- Gives a pool cleaner its dolphin face and flippers, and hides the front of the valve housing.
- Datum: the foot's vertical axis and the underside of the disc that turns round it; x forward, z up.
- Housing to clear: its front slopes back at 45° from x = 70 at z = 6.5 to x = 6 at z = 69. Its cheeks are 58 mm apart outside at z = 9.5, each closing 0.1 mm per mm of height. Bosses at x = 26 reach y = ±34, up to z = 23.5.
- Fixing: two 2.9 × 13 mm screws from below at x = 16, y = ±37. Their heads bear at z = 6.5, and the flange they pass through ends at about z = 9.3.
- The disc's top lies at z = 6.3 at radius 60 and falls outward. Pleats rise from radius 127; stay inside them.
- It carries no working load, only knocks and handling. It must drain when lifted out.
- Full sun and chlorinated water; 30,000 a year.

Nothing here carries the cleaner, so a 2.3 mm ABS shell is enough, moulded in its final colour. The ABS is a UV-stabilised, chlorine-resistant grade, as plain ABS turns brittle in full sun.

The nose reaches about 75 mm forward, over the housing's foot, and the flippers span about 160 mm, inside the pleats. The lower edge stops at z = 7, which leaves 0.7 mm above the disc at radius 60. The shell is open below and behind, so water runs out and a single core can stand inside it. Core and cavity shut on each other along the curved rear edge, and no slide is needed.

Two posts, 6.4 mm across at the foot, come down from the shell to the flange at the screw positions. Their cored pilots give each screw about 10 mm of thread. The pilots run on past the screws to z = 29.5, which leaves about 3 mm of plastic above them. If they ended at z = 22, just past the screws' tips, the posts would be solid for some 8 mm above them and nearly 7 mm thick, against a shell of 2.3 mm, and would leave sink marks on top of the flippers. The pins that core the pilots are 20 mm long and only 2 mm thick at the tip, so they are separate inserts that can be replaced. The posts' own walls, 2.4 mm there, are still as thick as the shell, so the first mouldings must be looked at for a faint ring. Eyes and blowhole are beads 0.5 mm high, so they need no printing.

The model, in build123d:

```python
"""Dolphin cover. Face and flippers, open behind and below so that they drain. Moulded in UV-stabilised, chlorine-resistant ABS."""

import functools
import math
from build123d import *

DRAFT = 0.6  # degrees, on the deep faces of the mouldings
PILOT_D = 2.3
BOSS_D = 6.4
DOLPHIN_SCREWS = [(16, 37), (16, -37)]
FLANGE_Z = 6.5
FLANGE_T = 3
DOLPHIN_ROWS = [(-14, 81, 28.8, 26, 9, 0.97), (-1, 75.5, 28.8, 31, 12, 0.97), (12, 69.5, 29, 33, 15, 0.95), (25, 63.5, 29.5, 32, 15.5, 0.82), (38, 55.5, 30.3, 27.5, 12, 0.7),
                (50, 44.5, 31, 18, 0, 0.62), (61, 32, 29.5, 3, -14, 0.56), (71, 17.5, 27, -13, -30, 0.52), (81, -1, 25, -32, -50, 0.5)]
DOLPHIN_WALL, DOLPHIN_Z, FLIPPER_Y = 2.3, 7, 79
FLIPPER_EDGE = [(-3, 31), (5, 41), (24, 56, 14), (31, FLIPPER_Y, 3), (52, FLIPPER_Y + 2)]  # trailing edge and tip, in plan
DOLPHIN_SEAM = [(13, 72), (6, 50), (-3, 37)]  # rear edge, from the side
DOLPHIN_MARKS = [(42, 26.8, 16), (42.5, 24.4, 11), (43, 28.7, 10), (45, 0, 11), (45, 4, 8)]  # beads for eyes and blowhole: x, y, length
MARK_W, MARK_H = 0.7, 0.5


def tan(angle):
    return math.tan(math.radians(angle))


def taper(length):
    """What a face of that length leans by its draft."""
    return abs(length) * tan(DRAFT)


def outline(points, plane=Plane.XY):
    """A sketch through corners (x, y), or (x, y, radius) where they are rounded."""
    face = Face(Wire.make_polygon([p[:2] for p in points]))
    for p in points:
        if len(p) > 2 and p[2]:
            face = face.fillet_2d(p[2], [face.vertices().sort_by_distance((*p[:2], 0))[0]])
    return plane * (face if face.normal_at().Z > 0 else -face)


def mirrored(points):
    """Half an outline, completed across its first axis."""
    return [*points, *((p[0], -p[1], *p[2:]) for p in reversed(points) if p[1])]


def turned(points, at=(0, 0, 0)):
    """A body of revolution about Z, from corners (radius, z)."""
    return Pos(*at) * Solid.revolve(outline(points, Plane.XZ), 360, Axis.Z)


def boss(at, d, tip, root):
    """A drafted post, or a cored hole: d across at the height tip, and wider toward root."""
    return turned([(0, tip), (d / 2, tip), (d / 2 + taper(root - tip), root), (0, root)], at)


def pilot(at, mouth, end):
    """A cored hole for a thread-forming screw."""
    return boss(at, PILOT_D + 0.1 - 2 * taper(end - mouth), end, mouth)


def block(at, length, width, tip, root, corner=1):
    """A drafted pad or pocket: length by width at the height tip, and larger toward root."""
    ends = [outline(mirrored([(length / 2 + s, width / 2 + s, corner + s), (-length / 2 - s, width / 2 + s, corner + s)]), Plane.XY.offset(z)) for z, s in ((tip, 0), (root, taper(root - tip)))]
    return Pos(*at) * Solid.make_loft([e.outer_wire() for e in ends], ruled=True)


def flange_top(y):
    return FLANGE_Z + FLANGE_T + 0.2 - taper(y)


def dolphin_section(x, crown, cheek, root, tip, full):
    """Points across the cover, from one flipper's tip over the brow to the other's."""
    waist = root + 9
    brow = Edge.make_bezier((x, 0, crown), (x, full * cheek * 0.9, crown), (x, cheek - 0.13 * full * (crown - waist), waist + full * (crown - waist)), (x, cheek, waist))
    flipper = Edge.make_bezier((x, cheek, waist), (x, cheek + 1.7, root - 4), (x, cheek + 18, root - 1), (x, FLIPPER_Y + 8, tip))
    half = [brow.position_at(k / 10) for k in range(10)] + [flipper.position_at(k) for k in (0, 0.06, 0.12, 0.19, 0.28, 0.4, 0.57, 0.78, 1)]
    return [Vector(p.X, -p.Y, p.Z) for p in half[:0:-1]] + half


@functools.cache
def dolphin(inset):
    """The cover's body, that far inside its skin, and carried on down through the floor."""
    grid, wires = [dolphin_section(*row) for row in DOLPHIN_ROWS], []
    for i, row in enumerate(grid):
        before, after, points = grid[max(i - 1, 0)], grid[min(i + 1, len(grid) - 1)], []
        for j, p in enumerate(row):
            along, ahead = (row[min(j + 1, len(row) - 1)] - row[max(j - 1, 0)]).normalized(), after[j] - before[j]
            inward = Vector(0, along.Z, -along.Y)
            points.append(p + inward * inset * math.hypot(1, ahead.dot(inward) / ahead.X))
        feet = [Vector(p.X, p.Y, -60 - inset) for p in (points[-1], points[0])]
        wires.append(Wire([Edge.make_spline(points, parameters=list(range(len(points)))), *Wire.make_polygon([points[-1], *feet, points[0]], close=False).edges()]))
    return Solid.make_loft(wires)


def dolphin_plan(low, high):
    return Solid.extrude(outline(mirrored([(80, 0), (80, FLIPPER_EDGE[-1][1]), *FLIPPER_EDGE[::-1]]), Plane.XY.offset(low)), (0, 0, high - low))


seam = Edge.make_three_point_arc(*((x, -40, z) for x, z in DOLPHIN_SEAM))
behind = Face(Wire([seam, *Wire.make_polygon([seam @ 1, (-20, -40, DOLPHIN_SEAM[-1][1] - 8), (-20, -40, 90), (DOLPHIN_SEAM[0][0] + 3, -40, 90), seam @ 0], close=False).edges()]))
posts = [boss(at, BOSS_D, flange_top(abs(at[1]) - BOSS_D / 2), 50) & dolphin(DOLPHIN_WALL / 2) for at in DOLPHIN_SCREWS]
marks = [block((x, side * y), length, MARK_W, DOLPHIN_ROWS[3][1], DOLPHIN_ROWS[5][3], 0.3) & dolphin(-MARK_H) for x, y, length in DOLPHIN_MARKS for side in ((1, -1) if y else (1,))]
with BuildPart() as cover:
    add([dolphin(0), *marks])
    add(dolphin_plan(DOLPHIN_Z, 100), mode=Mode.INTERSECT)
    add([dolphin(DOLPHIN_WALL), Solid.extrude(behind, (0, 80, 0))], mode=Mode.SUBTRACT)
    add(posts)
    add([pilot(at, 8, 29.5) for at in DOLPHIN_SCREWS], mode=Mode.SUBTRACT)  # on past the screws, so that no solid root leaves a sink mark

result = cover.part
```
